Each aircraft carries petrol in two of these, one on either side: 200 a year, and at least 7 litres in each.

Use x to the side from the aircraft's centre, y aft, z from the ground. Two 20 mm bars cross the can's place at y −58 and 108, z 228, and end at x 305. The can hangs on them between inner seats at x 228 and outer clamps at x 322. Seats and clamps are ovals of 82 x 124 mm. From each an upright plug, 45 x 99 mm with rounded ends, enters the can by 14 mm.

Two bought necks are spin-welded on: a filler with a 34 mm hole, reachable from the front, and an outlet with a 12 mm hole, facing down. Their flanges are 46 and 26 mm across. The outlet's cap hangs 26 mm below its hole and must stay 30 mm off the ground. Landing legs limit y to ±270, and hoses limit z to 410.

It must stand petrol, sun, knocks and 3 g landings when full.

A hollow body with two tunnels through it, at 200 a year, suits rotational moulding in HDPE: cheap tooling, no seams, and a plastic that stands petrol and knocks. The grade must be UV-stabilised, because plain HDPE grows brittle in the sun. The wall is 2.6 mm.

The can is 94 mm wide, 403 long and 328 high, and holds nearly 8 litres up to the filler's lip. The tunnels are 46 x 98 mm in the middle. Draft of 1.5 degrees opens them to about 48 x 100 at the faces, so the plugs enter with play for moulding scatter. Side edges are rounded to 13 mm, because the powder must flow round them.

The filler sits on the sloping front shoulder. The outlet is under the front foot at z 62, which leaves its cap 36 mm off the ground. An arch separates the two feet, so about 0.5 litre stays in the rear one in level flight.

A hollow in the front edge gives a handhold. It is 14 mm deep but only 41 of the edge's 94 mm wide, so it would lock a mould of two halves that draw sideways. So the mould has a third piece there, which draws forward. Both neck holes are drilled in a jig after moulding. The draft meets in a ridge under both necks, from which the surface falls away by 0.6 mm at the sides of the filler's flange and 0.3 mm at the outlet's. The outlet's flange also reaches 3 mm over the rounding of the foot's front corner, which falls away by 0.2 mm. So the can has round flats there, 48 and 28 mm across and level with the ridge, on which the welds close all round. The mould's parting line crosses both flats, and is trimmed level before welding.

CAD program (CadQuery, mm):

```python
"""Fuel can. Here x starts at the can's own middle, which hangs 275 mm to either side of the aircraft's centre; y and z are as in the brief."""

import math
import cadquery as cq

UP = (0, 0, 1)
OUT = (1, 0, 0)
SIDES = (1, -1)
RAIL_D = 18
RAIL_KNEE = (203, 180, 204)
BAR_YS = (-58, 108)
SEAT_UNDER = 13
SADDLE_T = 2
SEAT_FACE = SEAT_UNDER + 0.04
BAR_Z = RAIL_KNEE[2] + RAIL_D / 2 + SADDLE_T + SEAT_FACE
CAN_W = 94
CAN_WALL = 2.6
CAN_ROUND = 13
CAN_DRAFT = 1.5
CAN_LOW, CAN_TOP, CAN_NOSE, CAN_TAIL = 62, 390, -168, 235
CAN_BROW, CAN_PEAK = (CAN_NOSE, 296), (-134, CAN_TOP)
CAN_CORNERS = [(CAN_NOSE, CAN_LOW, 20), (-62, CAN_LOW, 18), (-50, 102, 10), (68, 102, 10), (82, CAN_LOW, 18), (200, CAN_LOW, 24), (CAN_TAIL, 104, 24), (CAN_TAIL, 338, 24), (198, CAN_TOP, 24), (*CAN_PEAK, 18), (*CAN_BROW, 30)]
CAN_SLOT_W, CAN_SLOT_H = 46, 98
GRIP_ZS, GRIP_D, GRIP_DEPTH = (140, 262), 44, 14  # made by the mould's third piece, which draws forward
RIB_YS, RIB_ZS, RIB_R, RIB_DEPTH = (-85, 160), (338, 360), 9, 2.5
BROW_NOTCH_Z, BROW_NOTCH_R, BROW_NOTCH_DEPTH = 288, 14, 7
FINGER_Y, FINGER_ZS, FINGER_R, FINGER_DEPTH = 203, (145, 205), 18, 6
NECK_BORE = 30
NECK_WALL = 2
OUTLET_Y = -138
OUTLET_BORE = 8
NECK_FLAT_D, OUTLET_FLAT_D, FLAT_T = 48, 28, 1  # the necks' flanges are 46 and 26 across; the flats end within the wall


def rod(at, along, d, length):
    return cq.Workplane(cq.Plane(origin=at, normal=along)).circle(d / 2).extrude(length)


def slope(angle):
    return math.tan(math.radians(angle))


def inset(corners, by):
    """The corners of an anticlockwise outline, with every side moved in."""
    moved = []
    for a, b, c in zip(corners[-1:] + corners, corners, corners[1:] + corners[:1]):
        m, n = (cq.Vector(p[1] - q[1], q[0] - p[0], 0).normalized() for p, q in ((a, b), (b, c)))
        shift = (m + n) * (by / (1 + m.dot(n)))
        moved.append((b[0] + shift.x, b[1] + shift.y, b[2] - by * math.copysign(1, m.cross(n).z)))
    return moved


def outline(corners, origin):
    """A wire across x, of lines and arcs through (y, z, radius) corners."""
    points, ends = [cq.Vector(c[0], c[1], 0) for c in corners], []
    for k, (b, (_, _, r)) in enumerate(zip(points, corners)):
        u, v = (points[k - 1] - b).normalized(), (points[(k + 1) % len(points)] - b).normalized()
        half = u.getAngle(v) / 2
        ends.append((b + u * (r / math.tan(half)), b + (u + v).normalized() * (r / math.sin(half) - r), b + v * (r / math.tan(half))))
    path = cq.Workplane("YZ", origin=origin).moveTo(ends[0][0].x, ends[0][0].y)
    for (_, m, b), (after, _, _) in zip(ends, ends[1:] + ends[:1]):
        path = path.threePointArc((m.x, m.y), (b.x, b.y)).lineTo(after.x, after.y)
    return path.wire().val()


NECK_AT = cq.Vector(0, (CAN_BROW[0] + CAN_PEAK[0]) / 2, (CAN_BROW[1] + CAN_PEAK[1]) / 2)
NECK_IN = cq.Vector(0, CAN_PEAK[1] - CAN_BROW[1], CAN_BROW[0] - CAN_PEAK[0]).normalized()
OUTLET_AT = cq.Vector(0, OUTLET_Y, CAN_LOW)
CAN_HOLES = [(NECK_AT, NECK_IN, NECK_BORE + 2 * NECK_WALL, 4), (OUTLET_AT, UP, OUTLET_BORE + 2 * NECK_WALL, 4)]


def oval(w, h, origin):
    corners = [(w / 2, -h / 2), (w / 2, h / 2), (-w / 2, h / 2), (-w / 2, -h / 2)]
    return outline([(*p, w / 2 - 1) for p in corners], origin)


def capsule(plane, at, r, length):
    """A round-ended rod along the plane's own y."""
    q = r * math.sqrt(0.5)
    return (
        cq.Workplane(plane, origin=at)
        .moveTo(0, -r)
        .threePointArc((q, -q), (r, 0))
        .lineTo(r, length)
        .threePointArc((q, length + q), (0, length + r))
        .close()
        .revolve(360, (0, 0, 0), (0, 1, 0))
    )


def can_body(wall):
    """The can's outside, or with wall the room in it."""
    half, lean = CAN_W / 2 - wall, slope(CAN_DRAFT)
    stations = [(-half, wall + half * lean), (0, wall), (half, wall + half * lean)]
    can = cq.Workplane(obj=cq.Solid.makeLoft([outline(inset(CAN_CORNERS, by), (x, 0, 0)) for x, by in stations], True))
    can = can.faces("|X").edges().fillet(CAN_ROUND - wall)
    for y in BAR_YS:
        slot = cq.Solid.makeLoft([oval(CAN_SLOT_W + 2 * by, CAN_SLOT_H + 2 * by, (x, y, BAR_Z)) for x, by in stations], True)
        can = can.cut(cq.Workplane(obj=slot))
    rims = [e for f in can.faces("|X").vals() for w in f.innerWires() for e in w.Edges()]
    can = can.newObject(rims).fillet(6 - wall)
    hollows = [("XZ", (0, CAN_NOSE + GRIP_DEPTH - GRIP_D / 2, GRIP_ZS[0]), GRIP_D / 2, GRIP_ZS[1] - GRIP_ZS[0])]
    hollows += [("XY", (s * (CAN_W / 2 + RIB_R - RIB_DEPTH), RIB_YS[0], z), RIB_R, RIB_YS[1] - RIB_YS[0]) for s in SIDES for z in RIB_ZS]
    hollows += [("XZ", (s * (CAN_W / 2 + FINGER_R - FINGER_DEPTH), FINGER_Y, FINGER_ZS[0]), FINGER_R, FINGER_ZS[1] - FINGER_ZS[0]) for s in SIDES]
    can = can.cut(rod((-CAN_W, CAN_NOSE + BROW_NOTCH_DEPTH - BROW_NOTCH_R, BROW_NOTCH_Z), OUT, 2 * (BROW_NOTCH_R + wall), 2 * CAN_W))
    for plane, at, r, length in hollows:
        can = can.cut(capsule(plane, at, r + wall, length))
    return can


can = can_body(0)
for at, inward, d in ((NECK_AT, NECK_IN, NECK_FLAT_D), (OUTLET_AT, UP, OUTLET_FLAT_D)):  # flats for the welds, level with the draft's ridge
    can = can.union(rod(at, inward, d, FLAT_T))
can = can.cut(can_body(CAN_WALL))
for hole in CAN_HOLES:
    can = can.cut(rod(*hole))

result = can
```
